A sprung index plunger locks each 5.5 kg battery of a drone in its tray. The plunger needs something solid to screw into.

Datum: the underside of the tray's flange, midway between two upright 4.5 mm holes that are 24 mm apart along the aircraft. Above the holes, behind 1.2 mm of tray and 2 mm of frame plate, sit captive M4 nuts. The plunger has an M12 x 1.5 thread, 18 mm long. Its axis is level, square to the line of holes, 23 mm below the datum. It points at the battery through a 13 mm hole in the tray's side wall, whose outer face is 10.2 mm from the line of holes.

At 3 g the battery pushes the plunger with about 160 N, along the aircraft. Rain and gloved hands. Number wanted: 120 a year.

The block carries one thread 23 mm below its seat and passes the force up to two nuts. Tipping is the load: 160 N x 23 mm over a pitch of 24 mm is about 150 N on a screw. Any solid block does that, so I choose the cheapest form, a piece sawn from 6061 flat bar and drilled and tapped in a jig.

It is 35 mm long, 14 mm thick and 35 mm high. The length leaves 3.2 mm outside each screw hole and 3.7 mm between hole and plunger thread. The height leaves 6 mm under the thread. At 14 mm thick it stands 3 mm clear of the tray's wall, and the 18 mm thread still reaches into the hole there.

Two plain 4.5 mm holes run right through, so M4 x 40 screws go up from below into the captive nuts. Tumbling takes off the sawn edges, and it is anodised.

CAD program (CadQuery, mm):

```python
"""Plunger block."""

import cadquery as cq

CLEAR = {3: 3.4, 4: 4.5, 5: 5.5}
PLUNGER_DROP = 23
PLUNGER_D = 12
KEEPER_L, KEEPER_W, KEEPER_H, KEEPER_PITCH = 35, 14, 35, 24

block = (
    cq.Workplane("XY")
    .rect(KEEPER_L, KEEPER_W)
    .extrude(-KEEPER_H)
    .faces(">Z")
    .workplane()
    .rarray(KEEPER_PITCH, 1, 2, 1)
    .hole(CLEAR[4])
)
plunger_hole = (
    cq.Workplane("XZ")
    .center(0, -PLUNGER_DROP)
    .circle(PLUNGER_D / 2)  # M12 x 1.5
    .extrude(KEEPER_W, both=True)
)

result = block.cut(plunger_hole)
```
